This is the front half of a toy robot's left shoulder housing; it carries the arm, which must turn and stay put. Datum: x from the toy's centre, z from the floor, depth from the seam. The torso ends at x 27.4, up to 13.2 deep, with two keys at z 126.8 and 143.5: necks 4 high, 4.5 deep, 2.3 long, then flanges 1.4 thick and 1.7 wider each way. A 2 mm motor shaft ends at x 27.3, z 131.4. The arm's axis rises inward at 45° from (52.8, 121). Along it the arm is 14.6 across up to 20.5, then 10 with a 1.5 mm rubber ring, 14.2 from 22.2 to 23.5, and 9 up to 27.7. The rear half has 4.7 mm seats at (41.6, 147) and (32.1, 119.5), through which 2.3 mm tapping screws reach 5.7 past the seam. A trim cap's 2.4 mm peg ends at (36.5, 146.5), 10.8 deep, and leans 42° upward from there to the outside. Hand load 50 N, at about (59, 65); 100,000 yearly.

The arm needs two bearings, a brake and a stop against being pulled out, all in a half shell that leaves its tool in one pull. The bearings therefore lie on the seam as half openings.

- The slanted outer wall bears the upper arm in a 14.9 mm opening. A rib further in bears the 9 mm tail in a 9.2 bore. Together they take the moment of the 50 N at the hand.
- A second rib has a 12.55 bore over the 10 mm neck. That leaves 1.28 mm for the 1.5 ring, a squeeze of 15 %, which holds the pose. The 14.2 flange cannot pass this rib.
- Notches about 4.1 wide at the seam close round the torso's keys, and a groove clears the motor shaft.
- Two bosses with 1.8 mm pilot holes end in 4.6 spigots that centre the rear half. They stand on either side of the arm.
- The slot for the cap's peg is longer upward, because the peg leans.

White ABS, 1.5 mm thick, is tough enough for a toy that falls.

The part in CadQuery (millimetres):

```python
"""Armour front left, drawn lying on its seam: X is the brief's x, Y its height z, and Z the depth from the seam toward the front."""

import math
import cadquery as cq

wall = 1.5
play = 0.1
slim, shut = 0.7, 3  # the draft of ribs, bosses and wells, and of openings where steel shuts on steel
reach = 26  # ribs and bosses run out into the wall within this depth
pilot_d, spigot_d, boss_d = 1.8, 4.6, 4.8
boss_meet = 0.9
pin_d = 2
socket_end = 27.4
shoulder_key = (4, 4.5, 2.3)
shoulder_key_z = (126.8, 143.5)
armour_rows = [(28, 115.7, 28, 150.9, 15.3, 2.3), (29.5, 114.3, 31, 152.4, 16.4, 2.3), (31.1, 114, 37, 152.8, 16.8, 2.3),
               (32.7, 114.5, 44, 150.6, 15.6, 2.3), (34.3, 115.7, 49.4, 144.2, 12.4, 2.3)]
armour_rim_rows = [(27.5, 115, 27.5, 151.6, 16, 2.3), (29.2, 115.8, 29.2, 152.6, 16.8, 2.3)]
armour_screws = [(41.6, 147), (32.1, 119.5)]  # one on each side of the arm
cap_at, cap_lean, cap_turn = (38.4, 146.2, 6.4), 42, 8
cap_peg, cap_peg_foot = (-2.5, -2.5), 3.2
elbow = (52.8, 121)
shoulder_slant = 45
upper_arm_d, upper_arm_length = 14.6, 20.5
tail_d = 9
ring_seat_d = 12.55
ring_rib = (20.8, 21.9)
tail_rib = (25.6, 26.6)
module = 0.5
stages = [(8, 24), (10, 30), (10, 36), (10, 36)]  # pinion and wheel teeth, from the motor down
mesh_slack, train_lean = 0.1, (38, -58, 18, 0)  # each shaft's bearing from the next one down, from upright
crank_z = 97


def prism(x0, x1, y0, y1, z0, z1, draft):
    """The oblong at z0, drawn to z1 and narrowing by the draft (widening, if that is negative)."""
    narrowing = 2 * (z1 - z0) * math.tan(math.radians(draft))
    return (
        cq.Workplane("XY", origin=((x0 + x1) / 2, (y0 + y1) / 2, z0))
        .rect(x1 - x0, y1 - y0)
        .workplane(offset=z1 - z0)
        .rect(x1 - x0 - narrowing, y1 - y0 - narrowing)
        .loft(ruled=True)
    )


def post(at, d, z0, z1, draft):
    """A round post or hole, d across at z0."""
    length = abs(z1 - z0)
    tip_r = d / 2 - length * math.tan(math.radians(draft))
    return cq.Workplane(obj=cq.Solid.makeCone(d / 2, tip_r, length, cq.Vector(*at, z0), cq.Vector(0, 0, z1 - z0)))


def web(x0, x1, y0, y1, tip):
    """A rib that stands from the wall to the depth of its tip."""
    return prism(x0, x1, y0, y1, tip, reach, -slim)


def placed(body, at, heading):
    """A body drawn along X, turned to its heading and moved to its place in the parting face."""
    return body.rotate((0, 0, 0), (0, 0, 1), heading).translate((*at, 0))


def half_section(a, b, depth, n):
    """Half a superellipse over the chord from a to b. It starts just under the parting and leans in from there, for draft."""
    middle, half, under = (a + b) * 0.5, (a - b) * 0.5, 0.5
    lean = min(0.03 * depth / half.Length, 0.5)
    turns = [k * math.pi / 200 for k in range(201)]
    rise = [abs(math.sin(t)) ** (2 / n) if 0 < k < 200 else 0 for k, t in enumerate(turns)]
    fine = [middle + half * ((1 - lean * r) * math.copysign(abs(math.cos(t)) ** (2 / n), math.cos(t)))
            + cq.Vector(0, 0, (depth + under) * r - under) for t, r in zip(turns, rise)]
    run = [0]
    for p, q in zip(fine, fine[1:]):
        run.append(run[-1] + (q - p).Length)
    points = [fine[0]]
    for k in range(1, 10):
        s = run[-1] * k / 10
        i = sum(r <= s for r in run) - 1
        points.append(fine[i] + (fine[i + 1] - fine[i]) * ((s - run[i]) / (run[i + 1] - run[i])))
    points.append(fine[-1])
    ways = [(half * -lean + cq.Vector(0, 0, way * depth)).normalized() * (run[-1] / 10) for way in (1, -1)]
    return cq.Wire.assembleEdges([
        cq.Edge.makeSpline(points, tangents=ways, parameters=list(range(11)), scale=False),
        cq.Edge.makeLine(fine[-1], fine[0]),
    ])


def even(rows):
    """Rows at even steps, on curves that pass through the given ones and never overshoot them."""
    steps = [max(math.dist(a[:2], b[:2]), math.dist(a[2:4], b[2:4])) for a, b in zip(rows, rows[1:])]
    rates = [[(v - u) / h for u, v in zip(a, b)] for a, b, h in zip(rows, rows[1:], steps)]
    slopes = [rates[0], *([2 * p * q / (p + q) if p * q > 0 else 0 for p, q in zip(a, b)] for a, b in zip(rates, rates[1:])), rates[-1]]
    out, count = [], 2 * len(rows) - 1
    for i in range(count):
        s, k = i * sum(steps) / (count - 1), 0
        while k < len(steps) - 1 and s > steps[k]:
            s, k = s - steps[k], k + 1
        t, h = s / steps[k], steps[k]
        out.append([(1 + 2 * t) * (1 - t) ** 2 * a + t * (1 - t) ** 2 * h * p + t * t * (3 - 2 * t) * b + t * t * (t - 1) * h * q
                    for a, b, p, q in zip(rows[k], rows[k + 1], slopes[k], slopes[k + 1])])
    return out


def trimmed(body, origin, normal):
    """The part of the body on the normal's side of a plane."""
    return body.intersect(cq.Workplane(cq.Plane(origin=origin, normal=normal)).rect(400, 400).extrude(100))


def hull(rows, inset=0.0):
    """A smooth half body over the parting, through rows (x0, y0, x1, y1, depth, n), set in all round. Its two ends are flat and have draft."""
    up = cq.Vector(0, 0, 1)
    rows = [(cq.Vector(*r[:2], 0), cq.Vector(*r[2:4], 0), *r[4:]) for r in even(rows)]
    sections = []
    for k, (a, b, depth, n) in enumerate(rows):
        before, after = rows[max(k - 1, 0)], rows[min(k + 1, len(rows) - 1)]
        step = (after[0] + after[1] - before[0] - before[1]) * 0.5
        normals = [(after[i] - before[i]).cross(up).normalized() for i in (0, 1)]
        moves = [v * (math.copysign(1, v.dot(way)) * inset) for v, way in zip(normals, (b - a, a - b))]
        slope, shift = (after[2] - before[2]) / step.Length, (moves[0] + moves[1]).dot(step.normalized()) / 2
        past = step.normalized() * (0.3 * (k == len(rows) - 1) - 0.3 * (k == 0))
        sections.append(half_section(a + moves[0] + past, b + moves[1] + past, depth + slope * shift - inset * math.hypot(1, slope), n))
    body = trimmed(cq.Workplane(obj=cq.Solid.makeLoft(sections)), cq.Vector(0, 0, 0), up)
    for (a, b, *_), (c, d, *_) in ((rows[0], rows[1]), (rows[-1], rows[-2])):
        way = (b - a).cross(up).normalized()
        way = way * math.copysign(1, way.dot(c + d - a - b))
        body = trimmed(body, a + way * inset, way - cq.Vector(0, 0, 0.02))
    return body


def polar(r, degrees, centre=(0, 0)):
    return (centre[0] + r * math.cos(math.radians(degrees)), centre[1] + r * math.sin(math.radians(degrees)))


def rod(d, start, end, at=(0, 0), heading=0):
    """A cylinder whose axis lies in the parting face."""
    return placed(cq.Workplane("YZ", origin=(start, 0, 0)).circle(d / 2).extrude(end - start), at, heading)


def plug(d, inner, outer, at=(0, 0), heading=0):
    """The core's steel in a half-round opening. Its outer end is coned, to shut on the cavity."""
    tip = outer + math.copysign(d / 2 * math.tan(math.radians(2 * shut)), outer - inner)
    body = (
        cq.Workplane("XY")
        .polyline([(inner, 0), (inner, d / 2), (outer, d / 2), (tip, 0)])
        .close()
        .revolve(360, (0, 0, 0), (1, 0, 0))
    )
    return placed(body, at, heading)


def key_notch(size, at):
    x, y = at
    return prism(x - 0.45, x + size[2] + 1.3, y - size[0] / 2 - 0.12, y + size[0] / 2 + 0.12, -1, size[1] + 0.05, shut)


def boss(at, tip=0.0, d=boss_d):
    """A screw boss that stands from the wall, cored down to it."""
    return post(at, d, tip, reach, -slim).cut(post(at, pilot_d, tip, reach, slim))


def spigot(at, meet=boss_meet):
    """The end of a boss that passes the seam and centres the other half."""
    pilot = cq.Workplane("XY").center(*at).circle(pilot_d / 2).extrude(-meet)
    return post(at, spigot_d, 0, -meet, slim).edges("<Z").chamfer(0.3).cut(pilot)


shaft = (0, crank_z)  # from the crank up past three gear pins to the motor
for (pinion, wheel), lean in zip(reversed(stages), reversed(train_lean)):
    shaft = polar(module * (pinion + wheel) / 2 + mesh_slack, 90 - lean, shaft)
motor_z = shaft[1]
shaft_way_d = pin_d + 1.2  # round the stub of the motor's shaft
shoulder_heading = 180 - shoulder_slant
cap_place = (
    cq.Location(cap_at)
    * cq.Location((0, 0, 0), (0, 1, 0), cap_turn)
    * cq.Location((0, 0, 0), (1, 0, 0), -cap_lean)
)


def armour_notches():
    """The slanted wall bears the upper arm itself; the inner wall takes the torso's keys and clears the motor's shaft."""
    return [plug(upper_arm_d + 3 * play, upper_arm_length - 1.2, 9, elbow, shoulder_heading),
            plug(shaft_way_d, socket_end + 3, socket_end - 0.3, (0, motor_z)),
            *(key_notch(shoulder_key, (socket_end, z)) for z in shoulder_key_z)]


def make_armour_front_left():
    """Two ribs square to the shoulder axis: one stands round the arm's neck and squeezes the friction ring there, the other bears the arm's tail."""
    seats = [placed(web(*ring_rib, -8.2, 8, -0.1), elbow, shoulder_heading),
             placed(web(*tail_rib, -8.8, 8, -0.1), elbow, shoulder_heading)]
    bores = [rod(d, a - 0.5, b + 0.5, elbow, shoulder_heading) for d, (a, b) in ((ring_seat_d, ring_rib), (tail_d + 2 * play, tail_rib))]
    # fills the slit between the lower boss and the inner wall
    x, z = armour_screws[1]
    seats.append(web(socket_end, x - 1.4, z - 1.5, z + 1.5, 0))

    hollow = hull(armour_rows, wall)
    for solid in [*seats, *(boss(at) for at in armour_screws)]:
        hollow = hollow.cut(solid)

    armour = hull(armour_rows).union(hull(armour_rim_rows)).cut(hollow)
    for opening in [*bores, *armour_notches()]:
        armour = armour.cut(opening)
    for at in armour_screws:
        armour = armour.union(spigot(at))

    x, z, _ = (cap_place * cq.Location((*cap_peg, cap_peg_foot))).toTuple()[0]
    peg_hole = (
        cq.Workplane("XY", origin=(x - 1.4, z - 1.1, 6))
        .box(3.1, 4.3, reach - 6, centered=False)
        .edges("|Z")
        .fillet(1.2)
    )
    return armour.cut(peg_hole)  # takes the cap's peg


result = make_armour_front_left()
```
